A toy vehicle's wheel needs a hub that joins it to a steel shaft. Measure from the wheel face that the hub rests on, z = 0, with z outward.

1. The wheel has a square hole, 10.4 mm wide at z = 0 and narrowing by 0.6° a side, 5.5 mm deep. Its corners point along x.
2. Two M4 screws with 90° countersunk heads, 7 mm across, pass through hub and wheel at x = ±13 mm.
3. The shaft is 3.98 mm in diameter with a flat 1.5 mm from its axis. It ends at z = 2.7 to 3 mm, and the flat runs past the hub's inner end.
4. A sleeve of 6 mm outside diameter on the shaft stops the hub at z = -5.5 mm.
5. Torque is 0.34 N m when the drive stalls; side load is 12 N.
6. A small bench press is at hand for fitting, for up to 1 kN.
7. Make 30,000 a year, for indoor use.

Torque passes twice, from shaft to hub and from hub to wheel. For the second step a boss 10.2 mm square fills the wheel's hole with 0.1 mm of play a side, and the two screws share the load.

For the first, the D bore is 0.08 mm tight on the shaft over 4 mm of the boss. A 1.5 mm lead-in starts it straight, and in the plate the bore is free. I estimate 170 N at least to press it on; at 2 mm radius that is 0.34 N m of grip, just the stall torque, with the flat behind it. This is still to be tested, because acetal relaxes.

Acetal is tough enough to stretch over the shaft, and moulding forms the D with a core pin. The plate is a diamond 35 × 18 mm and 3 mm thick, just round the screws, which sit in 6.4 mm countersinks. Four 1.8 mm cores thin the boss's corners against sink marks. A 0.8 mm notch runs along the bore's flat.

CAD program (CadQuery, mm):

```python
"""Hub. The diamond plate stands on z = 0; the square boss points down. The notched D bore is pressed onto a 4 mm D-shaft."""

import math

import cadquery as cq

PLATE_EDGE = 0.5
HOLE_D = 4.2
SINK_D = 6.4
WINDOW = 10.4
LEAD_IN = 0.3
DRAFT, CORE_DRAFT = 1, 0.6
SHAFT_D = 3.98
SHAFT_FLAT = 1.5
WEB_T = 3
DISC_RISE = 1
WHEEL_RIB = 1.5
HUB_SCREW_R = 13
HUB_T, HUB_EAR_R, HUB_HALF_W, HUB_NOTCH_W, HUB_NOTCH_X = 3, 4.5, 9, 0.8, 2.6
HUB_BOSS, HUB_BOSS_L = WINDOW - 0.2, WEB_T + DISC_RISE + WHEEL_RIB
HUB_CORE_R, HUB_CORE_D = 4.4, 1.8  # the corners of the boss are cored against sink marks
HUB_PRESS, HUB_PLAY, HUB_GRIP_L = 0.08, 0.04, 4  # the bore grips in the wheel's plane, behind a long lead-in, and is free in the plate; the flat backs it

hub = (
    cq.Workplane("XY")
    .polyline([(HUB_SCREW_R, 0), (0, HUB_HALF_W - HUB_EAR_R), (-HUB_SCREW_R, 0), (0, HUB_EAR_R - HUB_HALF_W)])
    .close()
    .offset2D(HUB_EAR_R)
    .extrude(HUB_T)
    .faces(">Z")
    .edges()
    .fillet(PLATE_EDGE)
)

boss_outline = cq.Sketch().rect(HUB_BOSS, HUB_BOSS, angle=45).vertices().fillet(1)
boss = cq.Workplane("XY").placeSketch(boss_outline).extrude(-HUB_BOSS_L, taper=CORE_DRAFT)
hub = hub.union(boss).faces("<Z").edges().chamfer(LEAD_IN)

for over, depth in ((-HUB_PRESS, -HUB_BOSS_L), (HUB_PLAY, HUB_T)):
    r, flat = (SHAFT_D + over) / 2, SHAFT_FLAT + over / 2
    half_chord = math.sqrt(r**2 - flat**2)
    bore = (
        cq.Workplane("XY")
        .moveTo(flat, half_chord)
        .threePointArc((-r, 0), (flat, -half_chord))
        .close()
        .extrude(depth)
    )
    hub = hub.cut(bore)

# the lead-in of the bore: a cone with a sloping flat
grip_r, grip_flat = (SHAFT_D - HUB_PRESS) / 2, SHAFT_FLAT - HUB_PRESS / 2
mouth = (
    cq.Workplane("XZ")
    .polyline([(0, -HUB_BOSS_L), (grip_r + LEAD_IN, -HUB_BOSS_L), (grip_r, -HUB_GRIP_L), (0, -HUB_GRIP_L)])
    .close()
    .revolve(360, (0, 0, 0), (0, 1, 0))
)
mouth_flat = (
    cq.Workplane("XZ")
    .polyline([
        (-SHAFT_D, -HUB_BOSS_L),
        (grip_flat + LEAD_IN, -HUB_BOSS_L),
        (grip_flat, -HUB_GRIP_L),
        (-SHAFT_D, -HUB_GRIP_L),
    ])
    .close()
    .extrude(SHAFT_D, both=True)
)
hub = hub.cut(mouth.intersect(mouth_flat))

notch = (
    cq.Workplane("XY")
    .center(HUB_NOTCH_X / 2, 0)
    .rect(HUB_NOTCH_X, HUB_NOTCH_W)
    .extrude(HUB_BOSS_L, both=True)
)
cores = (
    cq.Workplane("XY", origin=(0, 0, -HUB_BOSS_L))
    .polarArray(HUB_CORE_R, 0, 360, 4)
    .circle(HUB_CORE_D / 2)
    .extrude(HUB_BOSS_L, taper=DRAFT)
)
hub = hub.cut(notch).cut(cores)

result = (
    hub.faces(">Z")
    .workplane(origin=(0, 0, HUB_T))
    .pushPoints([(-HUB_SCREW_R, 0), (HUB_SCREW_R, 0)])
    .cskHole(HOLE_D, SINK_D, 90)
)
```
